This is the fixed axle of one intermediate gear in a steering servo. Datum: the top of the moulded nylon tower on which it stands, z up.

- Tower: 5.2 mm across at its top, with a hole of 1.97 mm. The motor's pinion turns in a room that begins at z = -2.8, so nothing may reach that far.
- Gear: bore 2 mm, from z = 0.5 to 5.6, hardened steel, greased, up to 960 rpm. It needs a metal face to stand on, 0.1 mm below it. Play on the axle 0.01 mm.
- Upper support: a brass bush with a 2 mm bore, from z = 5.7 to 8.2.
- At motor stall the upper support takes about 90 N; the mesh that causes it is centred at z = 4.4.
- It must not sink into the tower under shocks.
- Yearly need: 20,000.

The gear turns on this axle under load, so it has to be hard and smooth: 100Cr6, hardened and ground to 1.99 mm.

Bending is moderate. From the bush's middle to the mesh is about 2.5 mm, so 90 x 2.5 / 0.77 mm³ gives about 290 MPa, far below what the hardened steel bears.

A collar 3.2 mm across and 0.4 mm thick does two jobs. It stops the pin on the tower's top when it is pressed in and keeps it from sinking later, and its upper face carries the gear. Heading forms the collar from wire, where turning would cut most of a thicker bar away.

Below the collar 2.7 mm sits in the tower, 0.02 mm tight, and ends 0.1 mm short of the pinion's room. Above it the pin rises to z = 8.0, inside the bush but clear of its end. Both ends are chamfered 0.2 mm.

The part in CadQuery (millimetres):

```python
"""Tower pin. Its lower end lies on z = 0, so the tower's top, the brief's datum, is at z = 2.7 here."""

import cadquery as cq

BASE_H, MIDDLE_H, COVER_H = 5, 22.3, 17.5
GLAND_H = 0.45
SEAM_GAP = 0.15
SEAT_H = 0.4
RING_ROOM_H = 1.1
TOWER_ROOM_H = 4.5
TOWER_CAP_H = 7.3
GEAR_GAP = 0.3
END_PLAY = 0.1
RUN_GAP = 0.05
TOWER_BORE = 2
PIN_PLAY = 0.01
PIN_CHAMFER = 0.2
PIN_COLLAR_D, PIN_COLLAR_T = 3.2, 0.4  # on the tower pin: its stop, and the gear's thrust face
BUSH_L = 2.1
BUSH_FLANGE_T = 0.4
BEARING_W = 3
LIP_T = 0.6  # cover over the O-ring
MIDDLE_Z = BASE_H + SEAM_GAP
DECK_Z = MIDDLE_Z + MIDDLE_H - SEAT_H
COVER_Z = DECK_Z + GLAND_H
RING_ROOM_Z = COVER_Z + COVER_H - LIP_T - RING_ROOM_H
UPPER_BEARING_Z = RING_ROOM_Z - BEARING_W
GEAR_TOP = UPPER_BEARING_Z - GEAR_GAP - RUN_GAP
COVER_BUSH_Z = GEAR_TOP + END_PLAY
PIN_TOP = COVER_BUSH_Z + BUSH_FLANGE_T + BUSH_L - 2 * END_PLAY
TOWER_SEAT_L = TOWER_CAP_H - TOWER_ROOM_H - END_PLAY
TOWER_PIN_Z = DECK_Z + TOWER_CAP_H - TOWER_SEAT_L
TOWER_PIN_L = PIN_TOP - TOWER_PIN_Z


def plain_pin(diameter, length):
    return (
        cq.Workplane("XY")
        .circle(diameter / 2)
        .extrude(length)
        .edges("%CIRCLE")
        .chamfer(PIN_CHAMFER)
    )


collar = (
    cq.Workplane("XY")
    .workplane(offset=TOWER_SEAT_L)
    .circle(PIN_COLLAR_D / 2)
    .extrude(PIN_COLLAR_T)
)
pin = plain_pin(TOWER_BORE - PIN_PLAY, TOWER_PIN_L).union(collar)

result = pin
```
